A capacitive pressure sensor, made 1,000 times a year, needs an insulating carrier that holds two electrodes of nearly equal area 0.15 mm from a stretched metal foil, which bows 0.044 mm at its centre at full scale. The carrier rests on a ring's shoulder 3 mm above the foil, with a 40 mm opening below, a 47 mm bore above and a corner radius of up to 0.2 mm; a thrust ring of 39.2 x 46.6 mm presses on it with 270 N 4 mm above the shoulder, and two 3.2 mm contact springs on rigid pins press 2.5 mm above the shoulder, 14 mm to each side of the axis. Clean reference gas, from vacuum to 310 kPa absolute at 45 °C, must reach the gap, and in overload the foil lands on the electrodes with an estimated 155 N.

The gap is the difference of two heights: the ring's 3 mm shoulder less a nose of 2.85 mm. Alumina insulates and can be ground that closely. The disc is pressed, fired and ground, with seat and electrode face in one holding; then the electrodes are printed and fired on.

The foil bows most in the middle, so one electrode is a 20 mm centre disc (314 mm²) and the other a ring from 30 to 36 mm (311 mm²). A moat 0.5 mm deep parts them, and two 2 mm vents let gas into it.

Each electrode has a 1 mm via to a pocket in the back. The pockets are 3.8 mm wide, so the springs on their pins also keep the disc from turning. A 0.4 mm chamfer clears the ring's corner.

The thrust ring presses right above the seat. The foil's load bends the disc little, even with all 155 N on the centre electrode, half as wide as the opening, and the disc taken at its thinnest spot, 2.5 mm: 1.8 x 3 x 155 / (2π x 2.5²) = 21 MPa, where alumina bears about 300.

CAD program (OpenSCAD, mm):

```openscad
// Electrode disc. Both lands are metallised, and each is joined by its via to a metallised spring pocket in the back.

$fn = 192;

GAP = 0.15;
SHOULDER = 3;
LEAD_IN = 0.4;
DISC_D = 46.9;
DISC_T = 4;
// nearly equal areas; with their strays through the ceramic 22 and 27 pF, which the sensor's circuit balances
CENTRE_D = 20;
OUTER_ID = 30;
OUTER_OD = 36;
MOAT = 0.5;
// the feedthrough pins stand in the pockets and key the disc
VENT_D = 2;
VIA_D = 1;
POCKET_W = 3.8;
POCKET_DEEP = 1.5;
// feedthroughs; vias of the centre and the ring electrode
PIN_X = 14;
VIAS_X = [7, -16.5];

stock = 0;

face = GAP - SHOULDER;
nose = OUTER_OD + 2 * stock;
rim = DISC_D + 2 * stock;
eps = 0.01;

// Body of revolution from its [diameter, z] corners.
module turned(profile) {
    rotate_extrude()
        polygon([for (p = profile) [p[0] / 2, p[1]]]);
}

module pocket(pin, via) {
    translate([0, 0, DISC_T - POCKET_DEEP])
        linear_extrude(POCKET_DEEP + eps)
            hull()
                for (x = [pin, via])
                    translate([x, 0]) circle(d = POCKET_W);
}

module through_hole(d) {
    translate([0, 0, face - stock - eps])
        cylinder(d = d, h = DISC_T - face + stock + 2 * eps);
}

difference() {
    turned([
        [0, face - stock], [CENTRE_D, face - stock],
        [CENTRE_D, face + MOAT], [OUTER_ID, face + MOAT],
        [OUTER_ID, face - stock], [nose, face - stock],
        [nose, -stock], [rim - 2 * LEAD_IN, -stock],
        [rim, LEAD_IN - stock], [rim, DISC_T], [0, DISC_T]
    ]);

    pocket(PIN_X, VIAS_X[0]);
    pocket(-PIN_X, VIAS_X[1]);

    for (x = VIAS_X)
        translate([x, 0, 0]) through_hole(VIA_D);

    // let the reference gas into the gap
    for (a = [90, 270])
        rotate([0, 0, a])
            translate([(CENTRE_D + OUTER_ID) / 4, 0, 0])
                through_hole(VENT_D);
}
```
